Each arm of a robot waitress hides a steel-to-steel load path from shoulder to hand. This part is that path. Datum: the top face of the 10 mm steel plate at the shoulder, on the arm's upright axis.

- It hangs from that plate, whose hole will follow your section.
- At the hand it carries a steel block with a flat foot, which sits 265 mm below the datum, from 150 to 296 mm ahead. The rack's three M5 screws come down through the block at 166, 223 and 280 ahead and may run on into your part.
- A plastic sleeve surrounds it. At the hand its inside is about 34 mm high and 54 wide, and thin cables share it.

Worst load: 393 N downward, 320 mm ahead of the axis. Dry inside the sleeve. We build 600 a year.

393 N at 320 mm give 126 N m, and the whole upright leg feels it. A round tube of 25 x 3 mm has a section modulus of 1,022 mm³, so the stress is 123 MPa against 235 for mild steel. A 20 x 3 tube would reach 211 MPa and leave almost nothing for a jolt.

One bent tube avoids a welded elbow at the place of full load. It drops 277.5 mm to its centre line, turns forward on a 50 mm radius, twice its diameter, and runs out to 302 mm. The crown of the forward leg then lies at 265 mm, under the block. 25 mm in a sleeve 34 high leaves room above and below, and the cables run beside it.

Three M5 holes in the upper wall, drawn at the thread's full 5 mm, let the block's threads run out. They are drilled 4.2 mm and tapped after welding, together with the block's, so bending errors don't move them.

The model, in OpenSCAD:

```openscad
// Arm tube. From the shoulder at its origin, down and forward to the hand.

$fn = 192;
eps = 0.01;

PLATE_T = 10;
MAST_TOP = 1150;
SHOULDER_Z = MAST_TOP + 2 * PLATE_T;
TUBE_D = 25;
TUBE_WALL = 3;
TUBE_Z = 902.5;
TUBE_BEND = 50;
TUBE_END = -302;
TUBE_TOP = SHOULDER_Z + PLATE_T;
PALM_SCREWS = [-280, -223, -166];

AXIS_Z = TUBE_Z - TUBE_TOP;  // centreline of the forward run

module profile() {
    difference() {
        circle(d = TUBE_D);
        circle(d = TUBE_D - 2 * TUBE_WALL);
    }
}

module tube() {
    // down from the shoulder
    translate([0, 0, AXIS_Z + TUBE_BEND])
        linear_extrude(-AXIS_Z - TUBE_BEND)
            profile();

    // bend
    translate([0, -TUBE_BEND, AXIS_Z + TUBE_BEND])
        rotate([0, 90, 0])
            rotate_extrude(angle = 90)
                translate([TUBE_BEND, 0])
                    profile();

    // forward to the hand
    translate([0, -TUBE_BEND, AXIS_Z])
        rotate([90, 0, 0])
            linear_extrude(-TUBE_END - TUBE_BEND)
                profile();
}

difference() {
    tube();

    // the palm block's threads run out here
    for (y = PALM_SCREWS)
        translate([0, y, AXIS_Z + TUBE_D / 2 - 2 * TUBE_WALL])
            cylinder(d = 5, h = 2 * TUBE_WALL + eps);
}
```
